A round cap closes the grease-filled end of a reducer in a robot's wrist. Something must seal the joint between them.

- Reducer face: flat ring, 138 mm outside, 116.1 mm bore.
- Cap face: flat, 138 mm outside, 76 mm bore.
- Six M4 screws on a 127 mm circle, evenly spaced, pass through the joint.
- Mineral grease inside, without pressure; dust and water outside, to IP67.
- The cap comes off for service, so the seal must be cheap to replace.
- The cap may stand up to 1.5 mm off the reducer.
- 400 a year.

Two flat faces with screws through them call for a flat gasket. There is no groove for an O-ring, and a liquid sealant would have to be scraped off at each service.

Nitrile stands mineral grease. The sheet is 1 mm thick and is squeezed to 0.8, which takes up small unevenness without bulging far into the bore. A steel-rule die cuts outline, window and holes in one stroke.

The outside follows both faces at 138 mm. The window is 116 mm, so the rubber covers the reducer's ring and no more. The 4.5 mm screw holes then leave (138 − 127 − 4.5) / 2 = 3.25 mm of rubber outside them, and the same inside.

The part in CadQuery (millimetres):

```python
"""J5 cap gasket."""

import cadquery as cq

GASKET_T = 1
CLEARANCE = {3: 3.4, 4: 4.5, 5: 5.5, 6: 6.6, 8: 9, 10: 11, 12: 13.5, 16: 17.5, 20: 24}

result = (
    cq.Workplane("XY")
    .circle(138 / 2)
    .circle(116 / 2)
    .polarArray(127 / 2, 0, 360, 6)
    .circle(CLEARANCE[4] / 2)
    .extrude(GASKET_T)
)
```
